This is the body-side half of a toy dog's walking front leg; 400,000 a year, one shape for both sides. Datum: thigh's middle on the halves' seam, x forward, y up, z toward the body.

- Outer half: outline 16.7 by 24 at the thigh, 23 wide at the paw, sole at y = -36. Sockets: 2.3 across, 4 deep at (±5.1, -4.8); 1.9 across, 2.2 deep at (±4.5, 7); 1.7 across at (0, -7.4). A 4.4 spigot at (0, -28) reaches z = 2.5 and takes a 2 × 6 screw.
- Crank pin: 4 across at (0, 8.2), z = 3.15 to 0.35, then a 5.2 flange.
- Body peg: 4 across, 7.2 below the pin, sliding ±2.2; ends at z = -0.5 under a 6.4 flange.
- Tread: 16.8 across and 3 thick, centred at (1.2, -28.6), with a 6.4 hub, 3.3 thick, round the spigot; its 1.8 hole at (0, -23.2) must stop it turning.
- Flank: z = 3.4.

A 70 N outward pull on the paw puts 350 N on the peg's flange.

The flank leaves 3.4 mm, so the thigh is 3 deep on this side. I mould the half in ABS with 1.3 mm walls, parted at the seam, and alike fore and aft so that it fits left and right.

The crank pin turns in a 4.2 mm eye, 2.5 thick, with 0.15 of play at each end. Below it a slot 4.2 wide and 8.8 long lets the peg slide. The slot's rail stands 0.35 proud of the seam, 0.15 under the peg's flange, so pin and peg share a sideways pull.

That is the weak spot: 350 N on the 9.4 mm² under the flange is 37 MPa on average, not far from the yield of ABS. It needs a test.

Two 2.2 mm pins low in the thigh and two of 1.8 above the peg are cemented into the outer half, so that both halves bend as one. A slimmer fifth pin enters its middle hole. In the paw a 1.6 mm pin holds the tread, and a well takes the screw.

The part in FreeCAD (millimetres):

```python
"""Inner front leg half."""

import math
import FreeCAD as App
import Part
from FreeCAD import Vector

THIN_WALL = 1.3  # of the leg
DRAFT = 0.7
SKIN_SLOPE = 0.022  # draft of the sculpted faces, as a slope
REVEAL = 0.08  # each rim stands back from its seam
LEAD_IN = 0.3
SIDES = (1, -1)  # fore, aft
PILOT_D, CLEAR_D, BOSS_D, WELL_D, WELL_BOSS_D = 1.6, 2.3, 4.4, 4.2, 6.4
SOCKET_D, SOCKET_DEEP, SEAT = 4.6, 0.8, 1.4
LEG_Y = 22.2
THIGH = (8.35, 12, 3)
KNEE_V, KNEE = -10.5, (4.9, 2.4, 2.9)
ANKLE_V, ANKLE = -19, (6.9, 9.7, 6.2)
PAW_V, PAW, PAW_EDGE_R = -32, (11.5, 16, 10.9), 0.8
SOLE_V, SOLE = -29.4, (9.4, 7, 8.8)
AXLE_V = -28
SLOT_WIDE = 3.4
SLOT_LONG = 19.2
TREAD_KEY_V = 4.8
THIGH_PINS, THIGH_PIN_D, THIGH_SCREW_V = [(-5.1, -4.8), (5.1, -4.8)], 2.2, -7.4
TOP_PIN_U, TOP_PIN_V, TOP_PIN_D, TOP_PIN_LONG = 4.5, 7, 1.8, 2  # a pair, cemented above peg and hip, so that both halves bear a sideways push on the paw
TOP_PINS = [(s * TOP_PIN_U, TOP_PIN_V) for s in SIDES]
TOP_FOOT_D = 4.6
PIN_PLAY = 0.12
SHOULDER_V, THIGH_FACE, SHOULDER_PAD, SLOT_RAIL = 8.2, 3, 0.5, 1.7
RAIL_GAP = 2.8  # the slot's rail is open toward the crank screw's counterbore
CRANK_X = 20.4
CRANK_Z = 44
END_PLAY = 0.15
THROW = 2.2
CRANK_PIN_D = 4
PEG_X, PEG_Z, PEG_D, PEG_Y = 21.3, 36.85, 4, (14.7, 22.7)
CRANK_FLANGE = (5.2, 0.4)
RUN_PLAY = 0.2


def tan(degrees):
    return math.tan(math.radians(degrees))


def post(a, b, d, draft=DRAFT):
    """A round post or bore, d across at a, that grows by its draft toward b."""
    a = Vector(*a)
    way = Vector(*b) - a
    if draft:
        return Part.makeCone(d / 2, d / 2 + way.Length * tan(draft), way.Length, a, way)
    return Part.makeCylinder(d / 2, way.Length, a, way)


def rib(x, y, z, draft=DRAFT):
    """A rib or pocket between these limits, that grows by its draft from the first z limit to the second."""
    (x0, x1), (y0, y1) = sorted(x), sorted(y)
    (z0, g0), (z1, g1) = sorted((level, abs(level - z[0]) * tan(draft)) for level in z)
    # a wedge tapers along its y axis, which is then turned up to z
    wedge = Part.makeWedge(x0 - g0, z0, -y1 - g0, -y1 - g1, x0 - g1,
                           x1 + g0, z1, -y0 + g0, -y0 + g1, x1 + g1)
    return wedge.rotated(Vector(0, 0, 0), Vector(1, 0, 0), 90)


def stud(tip, root, d):
    """A pin with a lead-in at its tip."""
    pin = post(tip, root, d, 0)
    end = min(pin.Edges, key=lambda e: (e.CenterOfMass - Vector(*tip)).Length)
    return pin.makeChamfer(LEAD_IN, [end])


def about(middle, size):
    return middle - size / 2, middle + size / 2


def above(point, normal=Vector(0, 0, 1), size=160):
    """Everything on the upper side of a plane."""
    box = Part.makeBox(size, size, size / 2, Vector(-size / 2, -size / 2, 0))
    box.Placement = App.Placement(point, App.Rotation(Vector(0, 0, 1), normal))
    return box


def mass(u, v, w, size, full=2.0, blunt=2.0):
    """A rounded mass of these half sizes. full shapes its section across w, blunt its profile: 2 is an ellipse, 4 nearly square."""
    a, b, c = size
    u, v, w = abs(u) / a + 1e-9, abs(v) / b + 1e-9, abs(w) / c + 1e-9
    across = (u**full + v**full) ** (1 / full)
    k = (across**blunt + w**blunt) ** (1 / blunt)
    share = (across / k) ** (blunt - 1)
    slope_u = share * (u / across) ** (full - 1) / a
    slope_v = share * (v / across) ** (full - 1) / b
    slope_w = (w / k) ** (blunt - 1) / c
    return (k - 1) / math.sqrt(slope_u**2 + slope_v**2 + slope_w**2)


def surface_point(form, start, way):
    """Where the ray from inside a form leaves it."""
    at = lambda t: [p + t * d for p, d in zip(start, way)]
    near, far = 0.02, 2.6
    for _ in range(10):
        middle = (near + far) / 2
        near, far = (middle, far) if form(*at(middle)) < 0 else (near, middle)
    a, b = form(*at(near)), form(*at(far))
    return Vector(*at(near + (far - near) * a / (a - b)))


class Skin:
    """One side of a sculpted form, drafted from its parting plane. size: its half sizes from (0, v, 0); grid: the number of lines of its surface each way."""

    def __init__(self, v, size, full, blunt, upright=True, grid=19):
        self.v, self.size, self.full, self.blunt = v, size, full, blunt
        self.upright, self.grid = upright, grid

    def face(self, wall):
        a, b, c = (s - wall for s in self.size)

        def drafted(x, y, z):
            if self.upright:
                form = mass(x, z, y - self.v, (a, c, b), self.full, self.blunt)
            else:
                form = mass(x, y - self.v, z, (a, b, c), self.full, self.blunt)
            return form + SKIN_SLOPE * z

        def point(s, t):
            swing, heading = math.radians(102) * math.hypot(s, t), math.atan2(t, s)
            way = (math.sin(swing) * math.cos(heading), math.sin(swing) * math.sin(heading), math.cos(swing))
            return surface_point(drafted, (0, self.v, 0), [w * r for w, r in zip(way, self.size)])

        lines = [2 * k / (self.grid - 1) - 1 for k in range(self.grid)]
        sections = []
        for s in lines:
            curve = Part.BSplineCurve()
            curve.interpolate(Points=[point(s, t) for t in lines], Parameters=[float(k) for k in range(self.grid)])
            sections.append(Part.Wire([curve.toShape()]))
        return Part.makeLoft(sections, False, False, False, 8).Faces[0]

    def parted(self, wall, level):
        """The solids inside and outside the skin, above a level."""
        pieces, _ = above(Vector(0, self.v, level)).generalFuse([self.face(wall)])
        return sorted(pieces.Solids, key=lambda solid: solid.Volume)[-2:]

    def body(self, wall=0.0):
        """The solid to its rim; with a wall, the room inside it."""
        return self.parted(wall, -0.1 if wall else REVEAL)[0]


thigh = Skin(0, THIGH, 2.1, 4, upright=False)
ankle = Skin(ANKLE_V, ANKLE, 2.9, 2.6)
paw = Skin(PAW_V, PAW, 2.8, 2.2)
sole = Skin(SOLE_V, SOLE, 2, 2)
knee = Skin(KNEE_V, KNEE, 2.4, 4)


def trimmed(features, outside):
    """Posts and ribs, ended inside the wall."""
    return [solid for feature in features for solid in feature.cut(outside).Solids]


def leg_body(wall=0.0):
    """Thigh, knee, ankle, bell-shaped paw and domed sole; with a wall, the room inside them."""
    leg = paw.body(wall).cut(above(Vector(0, PAW_V + wall, 0), Vector(0, -1, tan(1))))
    if not wall:
        flats = [f for f in leg.Faces if isinstance(f.Surface, Part.Plane)]
        bottom = min(flats, key=lambda f: f.CenterOfMass.y)
        leg = leg.makeFillet(PAW_EDGE_R, [max(bottom.Edges, key=lambda e: e.Length)])
    for skin in (sole, ankle, thigh):
        leg = leg.fuse(skin.body(wall))
    leg = leg.fuse(rib((-2, 2), about(KNEE_V, 6), (-0.1, 1.3 - wall / 2), draft=-2) if wall else knee.body())
    return leg.removeSplitter()


def wheel_slot():
    return rib(about(0, SLOT_LONG), (PAW_V + 3, PAW_V - 8), (-1, SLOT_WIDE / 2), draft=0)


def paw_well(d=WELL_D, z=SLOT_WIDE / 2 + SOCKET_DEEP + SEAT):
    return post((0, AXLE_V, z), (0, AXLE_V, 14), d)


def leg_shell():
    return leg_body().cut(leg_body(THIN_WALL)).cut(wheel_slot())


def peg_slot(grow, a, b):
    """The peg's way in a front thigh, grown all round, between two levels."""
    middle = SHOULDER_V - math.hypot(PEG_X - CRANK_X, CRANK_Z - PEG_Z)
    low, high = about(middle, 2 * THROW + RUN_PLAY)
    r = (PEG_D + RUN_PLAY) / 2 + grow
    outline = Part.Wire([
        Part.LineSegment(Vector(r, low, a), Vector(r, high, a)).toShape(),
        Part.Arc(Vector(r, high, a), Vector(0, high + r, a), Vector(-r, high, a)).toShape(),
        Part.LineSegment(Vector(-r, high, a), Vector(-r, low, a)).toShape(),
        Part.Arc(Vector(-r, low, a), Vector(0, low - r, a), Vector(r, low, a)).toShape(),
    ])
    return Part.Face(outline).extrude(Vector(0, 0, b - a))


def pad(y, a, b, d):
    return post((0, y, a), (0, y, b), d, 0)


def inner_leg():
    """The inner half: the paw screw's well, pins in the thigh, and the seat for the crank.
    It is screwed to its crank and its peg, which share a sideways load, before the outer half goes on."""
    past_thigh = thigh.parted(THIN_WALL / 2, -0.1)[1]
    past_paw = paw.parted(THIN_WALL / 2, -0.1)[1]

    half = leg_shell()
    half = half.fuse(trimmed([post((0, AXLE_V, SLOT_WIDE / 2), (0, AXLE_V, 14), WELL_BOSS_D)], past_paw))
    for x, y in THIGH_PINS:
        half = half.fuse(trimmed([post((x, y, 0), (x, y, 6), THIGH_PIN_D + 1.2, 0)], past_thigh)
                         + [stud((x, y, -2.8), (x, y, 1), THIGH_PIN_D)])
    for x, y in TOP_PINS:
        half = half.fuse(trimmed([post((x, y, 0), (x, y, 6), TOP_FOOT_D, 0)], past_thigh)
                         + [stud((x, y, -TOP_PIN_LONG), (x, y, 1), TOP_PIN_D)])

    half = half.fuse(trimmed([peg_slot(SLOT_RAIL, LEG_Y - PEG_Y[1] + END_PLAY, 6),
                              pad(THIGH_SCREW_V, 0, 6, BOSS_D - 1)], past_thigh))
    half = half.fuse(trimmed([rib(about(0, 2 * TOP_PIN_U), (TOP_PIN_V, THIGH[1]), (SHOULDER_PAD, 6), draft=0)], past_thigh))
    half = half.fuse([stud((0, THIGH_SCREW_V, -2.8), (0, THIGH_SCREW_V, 1), PILOT_D - PIN_PLAY),
                      stud((0, SHOULDER_V, THIGH_FACE), (0, SHOULDER_V, SHOULDER_PAD), CRANK_PIN_D + 2.2)])
    half = half.cut([pad(SHOULDER_V, 0, 4, CRANK_PIN_D + RUN_PLAY),
                     pad(SHOULDER_V, -1, SHOULDER_PAD, CRANK_FLANGE[0] + 0.3),
                     peg_slot(0, -1, 4)])
    half = half.cut(rib(about(0, RAIL_GAP), (0, SHOULDER_V), (SHOULDER_PAD, -1)))

    key = AXLE_V + TREAD_KEY_V
    half = half.fuse(trimmed([post((0, key, -1), (0, key, 14), 1.6),
                              rib((-0.5, 0.5), (key, AXLE_V + 2.6), (SLOT_WIDE / 2 + 0.3, 14))], past_paw))
    half = half.cut([paw_well(),
                     pad(AXLE_V, 0, SLOT_WIDE / 2 + SOCKET_DEEP, SOCKET_D),
                     pad(AXLE_V, 0, 5, CLEAR_D)])
    return half.removeSplitter()


result = inner_leg()
Part.show(result)
```
